Rain that gets under the collar covers of an outdoor robot must not run down its pedestal into the electronics. The pedestal ends in a round steel flange, 125 mm across and 23 mm tall, with a 0.5 mm chamfer on its top edge. Round it, on the same axis, stands a fixed plastic tube of 132 mm bore and 138 mm outside, whose top lies 4 mm above the flange's lower edge. Close the gap between the two and lead the water outside the tube, into a gutter. The covers leave 7 mm of height above the tube. The tube belongs to the body's skin, which can shift about 1 mm against the pedestal as it warms in the sun. The flange is free from above during assembly, and the tube is lowered over it. We need 60 a year.

A flat ring does this job, cut by laser from 2 mm EPDM sheet. EPDM stands sun and rain, and at 60 a year a moulded lip seal wouldn't repay its tool.

The hole is 122 mm, so the ring grips the 125 mm flange by 1.5 mm all round. When the skin shifts by 1 mm, 0.5 mm of that is left on the side where the gap widens. A hole of 123.4 mm would grip by only 0.8 mm, so the same shift would open a gap of about 0.2 mm and let rain in. The ring has to stretch by only 2.5 per cent to slip over from above. I keep the ring closed, as a slit would be a leak.

The outside is 146 mm. That covers the tube's 3 mm edge, where the ring is bonded, and overhangs it by 4 mm, so drops fall into the gutter and don't creep back under the rubber. Inside the tube 5 mm of rubber is free to span the 3.5 mm to the flange, which lets the skin move sideways. The ring is bonded on the tube flat and unstretched, before the tube is lowered over the flange. If it were stretched over the flange first and bonded then, the bond would hold it at 125 mm, and its edge couldn't follow the shift. At 2 mm thick it leaves 5 mm under the covers. Lowering the tube turns the ring's edge up along the flange, but 5 mm of free rubber, 2 mm thick, can't stand higher than its diagonal of 5.4 mm, so at least 1.6 mm is left there.

The part in FreeCAD (millimetres):

```python
"""Collar seal. One closed ring, bonded flat on the plastic tube's top edge before the tube goes over the flange: it grips the pedestal's flange and sheds rain outward into the gutter"""

import FreeCAD as App
import Part
from FreeCAD import Vector

COLLAR_SEAL_D = 146
COLLAR_SEAL_T = 2
POST_FLANGE_D = 125
COLLAR_SEAL_GRIP = 1.5  # all round, as the skin can shift by 1

seal = Part.makeCylinder(COLLAR_SEAL_D / 2, COLLAR_SEAL_T)
seal = seal.cut(Part.makeCylinder(POST_FLANGE_D / 2 - COLLAR_SEAL_GRIP, COLLAR_SEAL_T))

result = seal
Part.show(result)
```
